- Keeps a spinning planet gear off the cast-iron wall of its carrier. There is one at each end of every gear: 18,000 a year.
- Datum: the axis of the 43 mm shaft that passes through it.
- Wall side: a milled pad, 72 mm wide. A straight ledge crosses it 30.2 mm from the axis and stands 1.3 mm high.
- Gear side: a ground, hardened steel face, flat to 94 mm diameter, with a bore 49.6 mm across at its mouth. A needle cage inside the bore also rubs here.
- The pads are 61 mm apart and the gear is 57 mm wide. Total end play when new must be 0.2 to 0.8 mm, and the gear must not touch the ledge as things wear.
- All sliding should be on the gear side, not on the iron.
- Light end thrust, up to 274 rpm both ways, in oil that must also escape from the needle bearing.

Sliding against hardened steel under light thrust suits phosphor bronze. At 18,000 a year it is blanked and pierced from strip in one die stroke, then grooved and tumbled.

Two washers share the 4 mm between gear and pads. At 1.8 mm each they leave 0.4 mm end play, and they stand 0.5 mm above the ledge, which is the wear allowance.

The outside is 70 mm, inside the pad's width, and the bore is 43.5 mm, free on the shaft. A flat 30 mm from the centre lies along the ledge with 0.2 mm clearance. It stops the washer turning, so the iron does not wear.

Four radial grooves, 0.5 mm deep, face the gear and let oil out of the bearing. They are set at 45° to the flat and so run out through the round rim, leaving the flat whole.

The model, in OpenSCAD:

```openscad
// Thrust washer.

$fn = 192;

WASHER_D = 70;
WASHER_BORE = 43.5;
WASHER_T = 1.8;
WASHER_FLAT = 30;
GROOVES = 4;
GROOVE_R = 5;
GROOVE_DEPTH = 0.5;

module washer() {
    linear_extrude(WASHER_T)
        difference() {
            circle(d = WASHER_D);
            translate([-WASHER_FLAT - WASHER_D, -WASHER_D])
                square([WASHER_D, 2 * WASHER_D]);
            circle(d = WASHER_BORE);
        }
}

module groove() {
    translate([0, 0, WASHER_T - GROOVE_DEPTH + GROOVE_R])
        rotate([0, 90, 0])
            cylinder(r = GROOVE_R, h = WASHER_D);
}

difference() {
    washer();
    for (i = [0 : GROOVES - 1])
        rotate([0, 0, (180 + 360 * i) / GROOVES])
            groove();
}
```
